Between two compartments of a robot's cabinet, in a gap 86 mm wide, a safety controller hangs on a short DIN rail. The rail needs a support that stands on the cabinet's floor.

Measure from the rail's mounting face (x = 0, controller toward minus x), the floor (z = 0) and the middle of the gap (y = 0).

- Rail: 35 wide, 70 long, level, its middle at z = 114.8, with screw holes for M4 at y = ±22.
- Floor: M4 threads at x = −24, y = ±22.
- A cable grommet in the floor begins at x = 9.5.
- Controller: 0.4 kg, 101 high and 120 deep, centred on the rail's height.
- A technician presses it on with up to 50 N.
- Dry interior, 300 a year.

An angle with one bend does this job. It is laser-cut from 4.76 mm 5052, which bends well, and tapped in a jig. At that thickness the rail's M4 screws find almost seven turns in the sheet, so no nuts are needed behind it.

The foot runs 36 mm toward the controller's side. On the other side the grommet begins 9.5 mm behind the rail, and the upright leaves 4.7 mm of that free. The foot's two screws lie below the controller, whose underside is 64 mm above the floor.

The bracket is 70 mm wide, as long as the rail, and ends level with the rail's upper edge at 132.3 mm. The rail is thus backed over its whole face. Pressing the controller on with 50 N bends the upright with 50 × 115 / 264 = 22 MPa, far below what the alloy bears. The bend has an inside radius of 7.5 mm.

The part in FreeCAD (millimetres):

```python
"""Relay bracket. Stands on the floor deck between the lower bins; the DIN rail lies on its face x = 0."""

import math

import FreeCAD as App
import Part
from FreeCAD import Vector

T48 = 4.76
T64 = 6.35
CLEAR = {3: 3.4, 4: 4.5, 6: 6.6, 8: 9}  # clearance holes, ISO 273
PLATE_TOP = 35
POST_L = 140
DECK_Z = PLATE_TOP + POST_L
DECK_TOP = DECK_Z + T64
CABINET_POST_L = 77.5
FLOOR_Z = DECK_TOP + CABINET_POST_L
FLOOR_TOP = FLOOR_Z + T64
RELAY_AT = (-100, 380)
DIN_RAIL, DIN_RAIL_L, DIN_RAIL_SCREWS = (35, 27, 7.5, 1), 70, 44  # EN 60715 TH 35-7.5
RELAY_FOOT, RELAY_FOOT_SCREW, RELAY_BRACKET_R = 36, 24, 7.5
SIDES = (-1, 1)


rail = RELAY_AT[1] - FLOOR_TOP
top = rail + DIN_RAIL[0] / 2
inside, outside = RELAY_BRACKET_R, RELAY_BRACKET_R + T48
bend_x, bend_z = -inside, outside  # centre of the bend


def at(x, z):
    """A point of the section, on the end face of the bracket."""
    return Vector(x, -DIN_RAIL_L / 2, z)


def mid_bend(radius):
    """The middle of the bend's arc of this radius."""
    return at(bend_x + radius * math.sqrt(0.5), bend_z - radius * math.sqrt(0.5))


section = Part.Wire([
    Part.LineSegment(at(-RELAY_FOOT, 0), at(bend_x, 0)).toShape(),
    Part.Arc(at(bend_x, 0), mid_bend(outside), at(T48, bend_z)).toShape(),
    Part.LineSegment(at(T48, bend_z), at(T48, top)).toShape(),
    Part.LineSegment(at(T48, top), at(0, top)).toShape(),
    Part.LineSegment(at(0, top), at(0, bend_z)).toShape(),
    Part.Arc(at(0, bend_z), mid_bend(inside), at(bend_x, T48)).toShape(),
    Part.LineSegment(at(bend_x, T48), at(-RELAY_FOOT, T48)).toShape(),
    Part.LineSegment(at(-RELAY_FOOT, T48), at(-RELAY_FOOT, 0)).toShape(),
])
bracket = Part.Face(section).extrude(Vector(0, DIN_RAIL_L, 0))

for s in SIDES:
    y = s * DIN_RAIL_SCREWS / 2
    foot_hole = Part.makeCylinder(CLEAR[4] / 2, T48 + 2, Vector(-RELAY_FOOT_SCREW, y, -1))
    rail_hole = Part.makeCylinder(4 / 2, T48 + 2, Vector(-1, y, rail), Vector(1, 0, 0))
    bracket = bracket.cut(foot_hole).cut(rail_hole)

result = bracket
Part.show(result)
```
